- Job: close the top of a turbo pump's motor column, hold down the upper bearing's spring, send oil into that bearing, and keep oil mist from the rotor. Heights count from the column's top face, in mm.
- Column: bore 42.2, with four M4 threads on a circle of 56.
- Bearing: 20 x 42, its top 3 below the face. It can shift sideways by 0.1 in its oil film. The shaft's lower bearing, 116.5 farther down, can shift by 0.17 against the column. Oil enters between its rings, about 31 across.
- Spring: a wave washer 34 to 41 across, pressed to a height of 1, where it pushes with 100 N.
- Shaft: 19.6 across up to 1 above the face, then 18.5; 36,000 rpm. Two jets in it fling oil outward 1 below the face.
- The rotor turns 6 above the face out to 36 across, and 10 above it farther out.
- Vacuum and mineral oil; 30 a year.

The cap must run very close to a fast shaft without touching it. Its bore is 19.1 mm, a gap of 0.3 mm round the shaft over a length of 3 mm, which holds back the mist.

That gap needs centring. The screw holes alone would let the cap shift by 0.25 mm, and with the bearing's 0.1 mm the shaft would rub. So a spigot enters the column's bore with 0.07 mm of play, which lets the cap shift by 0.035 mm. If the lower bearing shifts the other way, the shaft leans, and comes another 0.03 mm closer at the cap's top, 14 mm above the upper bearing's middle. At worst about 0.13 mm of gap remains. Spigot and bore are turned in one chucking, from 6061-T6.

The spigot is 2 mm long, which presses the spring to 1 mm. The 100 N are 25 N for each of the four M4 screws.

Inside, a cone widens downward from 25 to 31 mm. Oil from the jets strikes it and is turned down between the bearing's rings.

The flange is 4 mm thick, so the screw heads stay 2 mm below the rotor. The middle is 5 mm high and clears it by 1 mm.

The part in OpenSCAD (millimetres):

```openscad
// Bearing cap. Holds the preload spring down. Its cone turns the oil from the jets down into the bearing, and its close bore keeps mist from the rotor.

$fn = 180;

BEARING_CAP_PCD = 56;
BEARING_CAP_T = 4;
BEARING_CAP_SPIGOT = 2;  // centres the cap's gap seal in the column's bore
OIL_ROOM_H = 4;
GAP_SEAL = 0.3;
GAP_SEAL_L = 3;
TAPER_D = 18.5;
UPPER_BEARING = [20, 42, 12];
OIL_FILM = 0.1;
SPIGOT_PLAY = 0.07;  // H7/f7: the spigot in the column's bore, across
CLEAR_M4 = 4.5;
eps = 0.01;

bore = TAPER_D / 2 + GAP_SEAL;
rim = BEARING_CAP_PCD / 2 + 6;
boss = UPPER_BEARING[1] / 2;
roof = OIL_ROOM_H - BEARING_CAP_SPIGOT;
track = (UPPER_BEARING[0] + UPPER_BEARING[1]) / 4;
spigot = boss + OIL_FILM - SPIGOT_PLAY / 2;
top = roof + GAP_SEAL_L;

// Holes along z, on a bolt circle that straddles the axes.
module holes(d, pcd, count, z0, z1) {
    for (k = [0 : count - 1])
        rotate([0, 0, (180 + 360 * k) / count])
            translate([pcd / 2, 0, z0 - eps])
                cylinder(d = d, h = z1 - z0 + 2 * eps);
}

difference() {
    rotate_extrude()
        polygon([
            [track, -BEARING_CAP_SPIGOT],
            [spigot, -BEARING_CAP_SPIGOT],
            [spigot, 0],
            [rim, 0],
            [rim, BEARING_CAP_T],
            [boss, BEARING_CAP_T],
            [boss, top],
            [bore, top],
            [bore, roof],
            [track - 3, roof]
        ]);
    holes(CLEAR_M4, BEARING_CAP_PCD, 4, 0, BEARING_CAP_T);
}
```
